Each rear motor of a small racing quadcopter sits on an arm like this, clamped at its root between two flat plates. Origin on the motor's axis, u outwards along the arm, v towards the craft's middle.

- Motor: 14.2 mm across, four M2 screws on a 9 mm circle at 45 degrees to u, button heads of 3.5 mm; its shaft end and a 2.9 mm circlip hang up to 1.7 mm below the seat
- Root bolts, M2, which locate the arm: (-46.9, -2.5), (-53.1, 0.4) and (-47.6, -10.6)
- The last bolt lies on the seam with the opposite arm, a line at 48 degrees to u
- The plates are 4 mm apart, and packing is allowed; they grip from u = -42.7 inwards, but only from about -47 at the edge towards the craft's middle
- Load: 75 N up or down at the motor; full lift is 1.8 N
- The motor reaches 100 °C
- Rigid sheet comes in 0.8, 1.6 and 3.2 mm; carbon fibre can't be cut
- 20,000 a year, left and right

With carbon ruled out, I use woven glass-epoxy, drilled and routed, with the warp along the arm. A high-Tg grade stays stiff under the hot motor.

Thickness decides the strength. The stress peaks about 30 mm from the motor, where the arm is 7.9 mm wide. At 3.2 mm it bears 300 x 7.9 x 3.2² / 6 / 30 = 135 N; at 1.6 mm it would bear only 34 N. So it is 3.2 mm, with 0.8 mm of packing at the root.

The beam follows the bending moment: about 5.9 mm wide at the neck, and over twice that at the plates. The pad is 13.6 mm across, enough for the screw heads, which reach 6.25 mm from the axis. A 4.5 mm hole clears the circlip.

Beyond the motor a blunt bumper reaches 13.5 mm from the axis, and has a 2.2 mm hole. The root holes are 2.1 mm, for location. The seam bolt passes half through this arm and half through its twin. A flat cut piece can be turned over, so one outline serves both sides.

CAD program (CadQuery, mm):

```python
"""Rear arm, of woven glass-epoxy, though some names below say carbon. The weave's warp runs along the arm."""

import math
import cadquery as cq

M2_CLEAR = 2.2
M2_CLOSE = 2.1  # the drilled holes that locate the arms
MOTOR_X, MOTOR_Y = 55.5, 42.5
CARBON_T = 3.2
ARM_ANGLE = 48
MOTOR_PCD, CIRCLIP_HOLE = 9, 4.5  # the 9 mm M2 pattern of 11xx motors
ROOT_X, ROOT_W, ROOT_END, ROOT_GAP = 12, 3.3, 34, 0.05
OUTER_BOLT, INNER_BOLT, SEAM_BOLT = (26, 6), (19.7, 3.3), (31.5, 0)
CARBON_PAD_R = 6.8
BUMPER_HOLE = 9


def polar(r, degrees):
    return r * math.cos(math.radians(degrees)), r * math.sin(math.radians(degrees))


def on_arm(x, y):
    """A point x towards the tail and y out to the side from the craft's middle, as u and v of the arm."""
    c, s = polar(1, ARM_ANGLE)
    dx, dy = x - MOTOR_X, y - MOTOR_Y
    return dx * c + dy * s, dy * c - dx * s


MOTOR_HOLES = [polar(MOTOR_PCD / 2, 45 + 90 * k) for k in range(4)]


def rounded(corners, thickness):
    """A plate through corners (x, y, radius)."""
    plate = cq.Workplane("XY").polyline([corner[:2] for corner in corners]).close().extrude(thickness)
    for x, y, radius in corners:
        if radius:
            corner = cq.selectors.NearestToPointSelector((x, y, thickness / 2))
            plate = plate.edges("|Z").edges(corner).fillet(radius)
    return plate


def arm_plate(pad_r, blend, inner_edge, bumper, outer_edge, thickness):
    """Beam, motor pad and bumper."""
    root = [(*on_arm(ROOT_END, ROOT_GAP), 0.6), (*on_arm(ROOT_X, ROOT_GAP), 0.6), (*on_arm(ROOT_X, ROOT_W), 2)]
    return (
        rounded([*root, *inner_edge, *bumper, *outer_edge], thickness)
        .union(cq.Workplane("XY").circle(pad_r).extrude(thickness))
        .edges("|Z")
        .filter(lambda e: abs(math.hypot(e.Center().x, e.Center().y) - pad_r) < 1e-3)
        .fillet(blend)
    )


ROOT_HOLES = [on_arm(*bolt) for bolt in (OUTER_BOLT, INNER_BOLT, SEAM_BOLT)]

arm = arm_plate(
    CARBON_PAD_R,
    4,
    [(-46, 2.6, 15), (0, 2.9, 0)],
    [(3, 5.4, 0), (13.5, 2.4, 2), (13.5, -2.4, 2), (3, -5.4, 0)],
    [(0, -2.4, 0), (-30, -4.6, 40), (-42.5, -10.2, 2)],
    CARBON_T,
)
arm = (
    arm.faces(">Z").workplane(origin=(0, 0, 0))
    .pushPoints([*MOTOR_HOLES, (BUMPER_HOLE, 0)]).hole(M2_CLEAR)
    .faces(">Z").workplane(origin=(0, 0, 0))
    .pushPoints(ROOT_HOLES).hole(M2_CLOSE)
    .faces(">Z").workplane(origin=(0, 0, 0))
    .hole(CIRCLIP_HOLE)
)

result = arm
```
